Air rises through each upright epoxy cylinder of an indoor 12 kV breaker and cools the live parts inside. The cylinder's open top needs a cover that lets this air out but keeps a dropped screw from falling in.

Taken from the cylinder's top face and axis:
- Cylinder: 146 mm outside, 131 bore.
- Two pegs, left and right, 11 below the top: 4 across at their tips, which are 74 from the axis.
- A rib down the front: up to 44 wide, 79 from the axis, its top 4 below the cylinder's.
- Live metal: 27 below the top, at 12 kV. The cover must insulate and not feed a fire.
- Heat to carry off: about 20 W, in 40 °C air.
- Neighbouring poles stand 210 apart; 82 is free above.
- It goes on last, by hand, without tools.
- 3,600 a year.

A lid with side openings lets warm air out while its closed roof catches what falls. At 3,600 a year an injection mould pays, and flame-retardant polycarbonate insulates and is tough enough for snap ears.

The roof is 2 mm thick, its top 12 above the cylinder. Four windows of 54 x 7.4 mm under it give 1,600 mm² for the air. Between them stand two walls, front and rear, and two 8 mm posts. The roof reaches 4.5 mm beyond the windows, so falling dust passes them.

A ledge rests on the cylinder's top, and a 5 mm rim centres the cap outside it. Two ears, 11 wide, reach down over the pegs. A ramp inside each ear rides over the peg, which then stands 0.65 mm into a 4.6 mm hole. The rim is notched 47 wide over the rib, and clears its top by 1 mm. The inner faces taper slightly, so that the core draws.

The part in build123d (millimetres):

```python
"""Pole cap. A vented lid: a rim round the cylinder, and a roof on two walls and two posts. Its origin is the cylinder's top."""

from build123d import *

POLE_TOP, CAP_TOP, CAP_RIM, CAP_PEG = 568, 580, 563, 557
POLE_TOP_R = 73
POLE_RIB = 79
POLE_RIB_WIDE = 35
CAP_WALL, CAP_HIGH, CAP_EAR, CAP_VENT, CAP_VENT_HIGH = 2, CAP_TOP - POLE_TOP, -20, (4, 58), 7.4
CAP_INSIDE = [(POLE_TOP_R + r, z) for r, z in ((1.6, CAP_EAR), (1.5, -16.6), (0.4, -14.4), (0.2, 0), (-2.4, 0), (-2.6, CAP_HIGH - CAP_WALL))]  # a ramp inside each ear rides over its peg
CAP_NOTCH = (-POLE_RIB_WIDE / 2 - 6, POLE_RIB_WIDE / 2 + 6), (-POLE_RIB, -60), (CAP_EAR, CAP_RIM - POLE_TOP + 2)  # over the cylinder's rib


def lathed(*profile, bore=0, lead=0, rounds=()):
    """A round piece from its outside (radius, z), rising; lead chamfers the bore, and rounds lists (corner's number, radius)."""
    with BuildPart() as piece:
        with BuildSketch(Plane.XZ) as section:
            Polygon((bore / 2, profile[0][1]), *profile, (bore / 2, profile[-1][1]), align=None)
            if lead:
                chamfer(section.vertices().group_by(Axis.X)[0], lead)
            for k, radius in rounds:
                fillet(section.vertices().sort_by_distance(profile[k])[0], radius)
        revolve(axis=Axis.Z)
    return piece.part


def block(x, y, z):
    """A box between these limits."""
    return Solid.make_box(x[1] - x[0], y[1] - y[0], z[1] - z[0], Plane((x[0], y[0], z[0])))


def cap_room():
    return lathed(*CAP_INSIDE, rounds=[(k, CAP_WALL / 4) for k in (3, 5)])


rim, eaves, outer = CAP_RIM - POLE_TOP, CAP_HIGH - CAP_WALL, POLE_TOP_R + 2.5
with BuildPart() as cap:
    add(lathed((outer, CAP_EAR), (outer, CAP_WALL - 0.3), (POLE_TOP_R - 0.5, CAP_WALL), (POLE_TOP_R - 0.5, eaves), (77, eaves + 0.4), (77, CAP_HIGH),
               rounds=[(k, CAP_WALL / 4) for k in (1, 2, 3)]))
    with BuildSketch(Plane.YZ) as waste:  # under the rim only two ears are left
        with Locations((0, rim)):
            Rectangle(200, 20, align=(Align.CENTER, Align.MAX))
        with Locations((0, CAP_PEG - POLE_TOP + 5)):
            SlotCenterToCenter(10, 11, rotation=90, mode=Mode.SUBTRACT)
        fillet(waste.vertices().sort_by_distance((0, rim))[:2], CAP_WALL)
        with Locations((0, CAP_PEG - POLE_TOP)):
            Circle(2.3)
        with Locations(*[(side * sum(CAP_VENT) / 2, CAP_HIGH / 2) for side in (-1, 1)]):
            RectangleRounded(CAP_VENT[1] - CAP_VENT[0], CAP_VENT_HIGH, 1.5)  # vents
    extrude(amount=80, both=True, mode=Mode.SUBTRACT)
    add(cap_room(), mode=Mode.SUBTRACT)
    add(block(*CAP_NOTCH), mode=Mode.SUBTRACT)

result = cap.part
```
